- Holds a punch's sprung lever down for storage; worked with a thumb.
- Turns together with its rivet, whose 3 mm tail is set fast in it, on the flat side of a bracket. The rivet's axis is the datum.
- The lever's flange, 2 mm thick, passes 1.5 mm off that side. With the lever stored, its notch has a ceiling 18 mm above the axis, 1.8 to 5.8 mm to the user's side, ending in a downward shoulder at 5.8 mm. These are measured square to the lever, which then slopes down 8° towards the user.
- The lever bears on the lock with up to 390 N.
- Out of use it swings about 115° towards the hinge end; the base is 13.2 mm below the axis.
- The thumb reaches it from beyond the flange.
- A further press on the lever must free it.
- 50,000 a year, indoors.

The lock works as a prop in compression: an arm 18 mm long, with its end turned out as a tab. The tab's outer face carries the flange. The tab reaches 10 mm from the bracket, so 6.5 mm stands beyond the flange for the thumb.

Only 1.5 mm is free beside the bracket, so the sheet is 1.2 mm. The flange presses about 1.9 mm off the arm's mid-plane. That bends the 10 mm wide arm with 390 × 1.9 = 740 N mm, or about 310 MPa, more than soft S235 bears. The lock is therefore case hardened to 55 HRC, 0.2 mm deep, which puts the strength in the skins. Its hold is still to be tested. It comes from a progressive die and is nickel plated, then baked straight away at about 200 °C, as hydrogen from the bath can crack skins this hard under a standing load.

The 10 mm tab ends 0.8 mm short of the notch's shoulder. The load acts on the user's side of the axis, so it turns the lock against the shoulder, and it can't slip out until the lever is pressed again.

CAD program (FreeCAD, mm):

```python
"""Lock. An arm from its rivet along x, with the thumb tab turned up at its end."""

import math

import FreeCAD as App
import Part
from FreeCAD import Vector

RIVET_PLAY = 0.1
LOCK_T = 1.2
LOCK_BEND_R = 1
LOCK_W = 10
LOCK_TAB = 10
LOCK_ARM = 18
TAIL_D = 3


def flanged(reach, height, thickness, radius):
    """Section of a long sheet that ends at x = reach in a flange, turned up to that height."""
    outer = radius + thickness
    bend = Vector(reach - outer, 0, outer)
    diagonal = Vector(math.sqrt(0.5), 0, -math.sqrt(0.5))

    a = Vector(-reach, 0, 0)
    b = Vector(reach - outer, 0, 0)
    c = Vector(reach, 0, outer)
    d = Vector(reach, 0, height)
    e = Vector(reach - thickness, 0, height)
    f = Vector(reach - thickness, 0, outer)
    g = Vector(reach - outer, 0, thickness)
    h = Vector(-reach, 0, thickness)
    edges = [
        Part.LineSegment(a, b),
        Part.Arc(b, bend + diagonal * outer, c),
        Part.LineSegment(c, d),
        Part.LineSegment(d, e),
        Part.LineSegment(e, f),
        Part.Arc(f, bend + diagonal * radius, g),
        Part.LineSegment(g, h),
        Part.LineSegment(h, a),
    ]
    return Part.Face(Part.Wire([edge.toShape() for edge in edges]))


half_w = LOCK_W / 2
sides = Part.makePolygon([
    Vector(0, -half_w, 0),
    Vector(2 * LOCK_ARM, -half_w, 0),
    Vector(2 * LOCK_ARM, half_w, 0),
    Vector(0, half_w, 0),
])
round_end = Part.Arc(Vector(0, half_w, 0), Vector(-half_w, 0, 0), Vector(0, -half_w, 0))
outline = Part.Face(Part.Wire(sides.Edges + [round_end.toShape()])).extrude(Vector(0, 0, LOCK_TAB))
outline = outline.cut(Part.makeCylinder((TAIL_D + RIVET_PLAY) / 2, LOCK_TAB))

section = flanged(LOCK_ARM, LOCK_TAB, LOCK_T, LOCK_BEND_R)
section.translate(Vector(0, -half_w, 0))
lock = section.extrude(Vector(0, LOCK_W, 0)).common(outline).removeSplitter()

tab_corners = [
    edge
    for edge in lock.Edges
    if edge.BoundBox.ZMin > LOCK_TAB - 0.01 and edge.BoundBox.YLength < 0.01
]
lock = lock.makeFillet(2.5, tab_corners)

result = lock
Part.show(result)
```
